A track wheel turns on two ball bearings on a fixed 20 mm axle, and this part keeps their inner rings apart so that they can't creep along it. Measured from the axle's shoulder, the first bearing fills 0 to 14 mm and the second 95 to 104 mm; the inner rings' faces reach out to 28.6 mm diameter on the first and 25.4 mm on the second, and the wheel's bore between them narrows to 33 mm. Side loads go straight to the axle's shoulder and end stop, nothing here turns against the part, the space is sealed, and we need 30 a year.

The two bearing faces fix the length: 95 − 14 = 81 mm. Only the section is mine to choose. The outside must stay within the smaller ring's 25.4 mm face, or it would rub on the seal or outer ring, which turn. A 25 mm tube does that only while it is centred on the axle; it then clears the wheel's 33 mm bore by 4 mm all round.

A 21 mm bore slides over the 20 mm axle with half a millimetre to spare, so it needs no fit. But the tube hangs on the axle by that half millimetre, and the lower edge of a plain one would then reach 13 mm from the axle's centre, 0.3 mm past the smaller ring's face, where it can rub. So both ends are turned down to 24 mm diameter over a length of 2 mm, which brings that edge in to 12.5 mm. With both ends alike, the spacer can go in either way round. That leaves a 2 mm wall between the ends and 106 mm² of end face, plenty for a part that only holds a distance. Drawn 6061 tube comes in this size, so the lathe only faces both ends and turns their steps. Apart from those steps, the length is the one dimension that matters: too short and the rings can wander, too long and the end stop won't go on.

CAD program (build123d, mm):

```python
"""Wheel spacer. It runs up z from the first bearing's face, so z = 0 lies 14 mm from the axle's shoulder."""

import math
from build123d import *

LEAD_IN = 0.5  # chamfer on turned edges
BEARINGS = {"6801": (12, 21, 5), "6001": (12, 28, 8), "6904": (20, 37, 9), "6204": (20, 47, 14), "6812": (60, 78, 10)}
WHEEL_W = 110
WHEEL_RECESS = 6
SPACER_TUBE = (21, 25)
SPACER_END = (24, 2)  # diameter, length; it stays within the smaller bearing's inner ring even where the tube hangs on the axle


def outline(points):
    """A face through corners (x, y), or (x, y, radius) where they are rounded."""
    corners, ends, edges = [Vector(p[0], p[1]) for p in points], [], []
    for k, (point, here) in enumerate(zip(points, corners)):
        back, on = (corners[k - 1] - here).normalized(), (corners[(k + 1) % len(corners)] - here).normalized()
        if len(point) > 2:
            half = math.acos(back.dot(on)) / 2
            ends.append((here + back * (point[2] / math.tan(half)), here + on * (point[2] / math.tan(half))))
            edges.append(Edge.make_three_point_arc(ends[-1][0], here + (back + on).normalized() * (point[2] / math.sin(half) - point[2]), ends[-1][1]))
        else:
            ends.append((here, here))
    edges += [Edge.make_line(a[1], b[0]) for a, b in zip(ends, ends[1:] + ends[:1]) if (a[1] - b[0]).length > 1e-6]
    return face_up(edges)


def face_up(edges):
    face = Face(Wire.combine(edges)[0])
    return face if face.normal_at().Z > 0 else -face


def half_section(points, lead=LEAD_IN):
    """Half the section of a round piece through (radius, z), with a lead-in on each square outside corner."""
    line, cut = [Vector(*p) for p in points], []
    sense = sum(a.cross(b).Z for a, b in zip(line, line[1:] + line[:1]))
    for a, b, c in zip(line[-1:] + line, line, line[1:] + line[:1]):
        square = abs((b - a).dot(c - b)) < 1e-6 and (b - a).cross(c - b).Z * sense > 0
        if lead and b.X and square and min((b - a).length, (c - b).length) > 2.4 * lead:
            cut += [b + (a - b).normalized() * lead, b + (c - b).normalized() * lead]
        else:
            cut.append(b)
    return Plane.XZ * outline([(p.X, p.Y) for p in cut])


def stepped(start, outside, inside=(), lead=LEAD_IN):
    """Half the section of a turned piece from z = start: outside and inside are steps (diameter, z at which it ends)."""
    def run(steps):
        return [(d / 2, z) for (d, end), begin in zip(steps, [start] + [s[1] for s in steps]) for z in (begin, end)]
    return half_section(run(outside) + run(inside or [(0, outside[-1][1])])[::-1], lead)


def make_wheel_spacer(length):
    """A tube from z = 0 up, with both ends turned down; its edges stay square."""
    (bore, outside), (end, step) = SPACER_TUBE, SPACER_END
    with BuildPart() as spacer:
        revolve(stepped(0, [(end, step), (outside, length - step), (end, length)], [(bore, length)], 0), Axis.Z)
    return spacer.part


result = make_wheel_spacer(WHEEL_W - WHEEL_RECESS - BEARINGS["6204"][2] - BEARINGS["6904"][2])
```
